Three planets in a gripper's differential each carry two gears, and this is the larger one; 1,200 are needed a year. It meshes over its full 2.5 mm width with a 15-tooth sun (module 0.3, profile shift +0.3) whose axis is 6.75 mm away, at 2:1, and takes an estimated 80 mN m when the jaws strike. It sits against a shoulder on the planet's smaller gear, on a 3.48 mm journal 2.5 long with two flats 3.08 apart, and must stand at the same angle to that gear on all three planets; it turns in grease in a 10 mm pocket whose roof is 2.6 mm above the shoulder.

The centre distance gives 2 × 6.75 / 0.3 = 45 teeth in all, so this wheel has 30. Its profile shift of −0.3 balances the sun's. The tips come to 9.42 mm, 0.29 clear of the pocket all round.

All three planets mesh with two suns at once, so the angle between their gears matters. The bore is 3.5 mm with two flats 3.1 apart, square to a tooth. That leaves 0.02 mm on the journal and on the flats for adhesive, and a jig can set the exact angle while it cures. The flats back up the bond against the blow.

I hob the wheel from tempered 42CrMo4 and broach the bore. The tooth force at the blow is 80 / 4.5 = 18 N. Chamfers of 0.3 on the rim and 0.15 at the ends of the round bore ease assembly.

CAD program (CadQuery, mm):

```python
"""Planet wheel."""

import math
import cadquery as cq

LEAD = 0.3  # lead-in chamfers
FINE_LEAD = 0.15  # the same on journals and gear bores
FLAT = 0.2
MODULE = 0.3
PRESSURE_ANGLE = 20
BACKLASH = 0.02
PLANET_GEAR = (30, -0.3)
PLANET_W = 2.5
PLANET_BORE = 3.5


def polar(radius, angle):
    return radius * math.cos(math.radians(angle)), radius * math.sin(math.radians(angle))


def tip_r(gear):
    return MODULE * (gear[0] / 2 + 1 + gear[1])


def ring(bore, outside, width, lead=FINE_LEAD, rim=LEAD):
    """A ring on z = 0, with a lead-in at both ends of its bore and its rim."""
    r, out = bore / 2, outside / 2
    return (
        cq.Workplane("XZ")
        .polyline([(r + lead, 0), (out - rim, 0), (out, rim), (out, width - rim), (out - rim, width), (r + lead, width), (r, width - lead), (r, lead)])
        .close()
        .revolve(360, (0, 0, 0), (0, 1, 0))
    )


def tooth_gaps(gear, width):
    """The gaps between involute teeth, from z = 0 up; a tooth points along +x."""
    teeth, shift = gear
    pitch_r, angle = MODULE * teeth / 2, math.radians(PRESSURE_ANGLE)
    base_r, root_r, out_r = pitch_r * math.cos(angle), tip_r(gear) - 2.25 * MODULE, tip_r(gear) + 0.02
    thickness = MODULE * (math.pi / 2 + 2 * shift * math.tan(angle)) - BACKLASH

    def flank(r, side):
        roll = math.acos(min(base_r / r, 1))
        tooth = thickness / (2 * pitch_r) + math.tan(angle) - angle - math.tan(roll) + roll
        return polar(r, 180 / teeth + side * (180 / teeth - math.degrees(tooth)))

    middle_r = (base_r + out_r) / 2
    gap = (
        cq.Workplane("XY")
        .moveTo(*flank(root_r, -1))
        .lineTo(*flank(base_r, -1))
        .threePointArc(flank(middle_r, -1), flank(out_r, -1))
        .lineTo(*polar(out_r + MODULE, 180 / teeth))
        .lineTo(*flank(out_r, 1))
        .threePointArc(flank(middle_r, 1), flank(base_r, 1))
        .lineTo(*flank(root_r, 1))
        .close()
        .extrude(width)
        .val()
    )
    return cq.Workplane("XY").polarArray(0, 0, 360, teeth).eachpoint(lambda loc: gap.moved(loc))


def plain_gear(gear, bore, width, lead=FINE_LEAD):
    return ring(bore, 2 * tip_r(gear), width, lead).cut(tooth_gaps(gear, width))


PLANET_FLATS = PLANET_BORE - 2 * FLAT

flatted_bore = (
    cq.Workplane("XY")
    .circle(PLANET_BORE / 2)
    .extrude(PLANET_W)
    .intersect(cq.Workplane("XY").rect(PLANET_FLATS, PLANET_BORE + 1).extrude(PLANET_W))
)

wheel = plain_gear(PLANET_GEAR, PLANET_FLATS - 0.1, PLANET_W, FLAT + 0.05 + FINE_LEAD).cut(flatted_bore)

result = wheel
```
